The whole vehicle hangs from this beam. It fits between two hoop webs, at y = 1,161 and 1,720. M8 screws come through each web at x = ±12, 228 mm above the hull's axis. The beam's top lies at 243 mm.

On top:
- a lifting eye, with M10 threads at y = 1,215, 1,300 and 1,385 on the centre line
- the tether mast's base, with M8 threads at y = 1,490 ± 9, x = ±9

Both are screwed from below. Underneath hang light units on M5 screws: x = ±21 at y = 1,352; x = 21 at y = 1,572 and 1,616; x = ±9 at y = 1,682. A small plate on the port side takes two M6 screws at y = 1,252 and 1,290, 225 mm up.

Proof load: 4.7 kN upward at y = 1,258. Separately, the tether may pull sideways with 1 kN, 280 mm above the beam. It works in the sea; keep it light. 12 a year.

The lift bends the beam with 4,700 × 97 × 462 / 559 = 377 N m. A channel, open below, carries that with little metal and leaves room for the upper units' screw heads. It is sawn from 6061-T6 bar and milled from below.

The section is 50 mm wide and 30 high, with an 8 mm roof and 8 mm walls. The roof's edges stand out by 2.5 mm. The lift puts about 120 MPa in the walls' lower edges at the load. At y = 1,352 the M5 threads leave 3 of each wall's 8 mm, and the stress there is about 190 MPa, against a yield of 240.

The tether's pull twists the beam by 280 N m, of which the nearer end takes 59%. That gives about 80 MPa of shear in the open section, against some 138 at yield.

The ends stay solid for 30 and 50 mm. They take the M8 threads, 19 mm deep, and the two M5 threads at y = 1,682. The other M5 threads lie in the middle of the walls. Each side also has a row of eight 6.5 mm holes.

CAD program (build123d, mm):

```python
"""Lifting beam. A channel, milled from below, with solid ends. Its top and its heel stand out over the sides."""

import math
from build123d import *

def tan(degrees):
    return math.tan(math.radians(degrees))


PORT = (1, 0, 0)
AFT = (0, 1, 0)
FORE = (0, -1, 0)
UP = (0, 0, 1)
DOWN = (0, 0, -1)
PITCH = {2: 0.4, 2.5: 0.45, 3: 0.5, 4: 0.7, 5: 0.8, 6: 1, 8: 1.25, 10: 1.5, 11.11: 1.27, 12: 1.75, 20: 1.5}
CLEAR = {2: 2.4, 2.5: 2.9, 3: 3.4, 4: 4.5, 5: 5.5, 6: 6.6, 8: 9, 10: 11}
SKIN = 244  # half the hull's width, without the strips along its sides
STRIP_T = 6
STRIP_OUT = SKIN + STRIP_T
HOOP_Y, HOOP_STEP = 590, 567
HOOPS = [HOOP_Y + k * HOOP_STEP for k in range(3)]
WEB_T = 8
BEAM_W, BEAM_TOP, BEAM_H, BEAM_WALL, BEAM_END = 50, 243, 30, 8, 30
BEAM_Y0, BEAM_Y1 = HOOPS[1] + WEB_T / 2, HOOPS[2] - WEB_T / 2
BEAM_SCREWS = [(-12, 228), (12, 228)]
BEAM_HOLES = [1330 + 44 * k for k in range(8)]
BEAM_LIP, BEAM_LIP_H, BEAM_HEEL = 2.5, 7, 1665
EYE_SCREWS = (1215, 1300, 1385)
MAST_Y = 1490
CLEVIS_SCREWS = [(x, y) for x in (-9, 9) for y in (-9, 9)]
HANGER_SCREWS = [(-9, 1682), (9, 1682)]
COMPASS_PLATE_SCREWS = [(-21, 1352), (21, 1352)]
CHEEK_SCREWS = [(1252, 225), (1290, 225)]
DEPTH_SENSOR_SCREWS = [(21, 1572), (21, 1616)]


def arc(a, b, radius):
    """The short arc from a to b; it turns left if the radius is positive."""
    chord = b - a
    sag = abs(radius) - math.sqrt(max(radius**2 - chord.length**2 / 4, 0))
    return Edge.make_three_point_arc(a, (a + b) / 2 + Vector(chord.Y, -chord.X).normalized() * math.copysign(sag, radius), b)


def outline(points, plane=Plane.XY):
    """A face through points (u, v); (u, v, radius) is reached on an arc."""
    edges = []
    for a, b in zip(points[-1:] + points[:-1], points):
        p, q = Vector(*a[:2]), Vector(*b[:2])
        if (q - p).length > 1e-6:
            edges.append(arc(p, q, b[2]) if len(b) > 2 else Edge.make_line(p, q))
    face = Face(Wire(edges))
    return plane * (face if face.normal_at().Z > 0 else -face)


def rounded(corners, plane=Plane.XY):
    """A polygon whose corners (u, v, radius) are filleted."""
    points = []
    for before, corner, after in zip(corners[-1:] + corners[:-1], corners, corners[1:] + corners[:1]):
        c = Vector(*corner[:2])
        if len(corner) < 3:
            points.append(corner)
            continue
        a, b = (Vector(*before[:2]) - c).normalized(), (Vector(*after[:2]) - c).normalized()
        back = corner[2] / tan(a.get_angle(b) / 2)
        points += [tuple(c + a * back)[:2], (*tuple(c + b * back)[:2], math.copysign(corner[2], b.cross(a).Z))]
    return outline(points, plane)


def slab(u0, u1, v0, v1, plane=Plane.XY, radius=0):
    return rounded([(u, v, radius) if radius else (u, v) for u, v in ((u0, v0), (u1, v0), (u1, v1), (u0, v1))], plane)


def level(z):
    return Plane.XY.offset(z)


def spot(point, way=UP, across=None):
    """A place on a face: its z points out of the work."""
    return Plane(tuple(point), x_dir=across and tuple(across), z_dir=tuple(way)).location


def spots(points, z=0, way=UP):
    return [spot((*p, z), way) for p in points]


def cut(places, profile):
    tool = Solid.revolve(outline(profile, Plane.XZ), 360, Axis.Z)
    add([place * tool for place in places], mode=Mode.SUBTRACT)


def drill(places, diameter, depth, above=0):
    cut(places, [(0, above), (diameter / 2, above), (diameter / 2, -depth), (0, -depth)])


def tap(places, size, depth, above=0):
    """A blind thread, drilled three pitches deeper."""
    core, floor = (size - PITCH[size]) / 2, depth + 3 * PITCH[size]
    cut(places, [(0, above), (size / 2, above), (size / 2, -depth), (core, -depth), (core, -floor), (0, -floor - core / tan(59))])


def side_spots(points, x=STRIP_OUT):
    return [spot((x, y, z), PORT) for y, z in points]


def beam_underside(points):
    return spots(points, BEAM_TOP - BEAM_H, DOWN)


def beam_rebates(plane):
    return [slab(side * BEAM_W / 2, side * BEAM_W, BEAM_Y0 - 20, BEAM_HEEL, plane, 8) for side in (1, -1)]


def clevis_screws():
    return [(x, MAST_Y + y) for x, y in CLEVIS_SCREWS]


half, low, roof = BEAM_W / 2, BEAM_TOP - BEAM_H, BEAM_TOP - BEAM_WALL
with BuildPart() as beam:
    extrude(slab(-half - BEAM_LIP, half + BEAM_LIP, BEAM_Y0, BEAM_Y1, level(low)), BEAM_H)
    extrude(beam_rebates(level(low)), BEAM_H - BEAM_LIP_H, mode=Mode.SUBTRACT)
    extrude(slab(BEAM_WALL - half, half - BEAM_WALL, BEAM_Y0 + BEAM_END, BEAM_Y1 - BEAM_END - 20, level(low), 8), roof - low, mode=Mode.SUBTRACT)
    tap([spot((x, y, z), way) for x, z in BEAM_SCREWS for y, way in ((BEAM_Y0, FORE), (BEAM_Y1, AFT))], 8, 19)
    drill([spot((side * half, y, BEAM_SCREWS[0][1]), (side, 0, 0)) for y in BEAM_HOLES for side in (1, -1)], 6.5, BEAM_WALL)
    drill(spots([(0, y) for y in EYE_SCREWS], BEAM_TOP), CLEAR[10], BEAM_WALL)
    drill(spots(clevis_screws(), BEAM_TOP), CLEAR[8], BEAM_WALL)
    drill(side_spots(CHEEK_SCREWS, half), 6, BEAM_WALL)
    tap(beam_underside(COMPASS_PLATE_SCREWS + DEPTH_SENSOR_SCREWS + HANGER_SCREWS), 5, 9)

result = beam.part
```
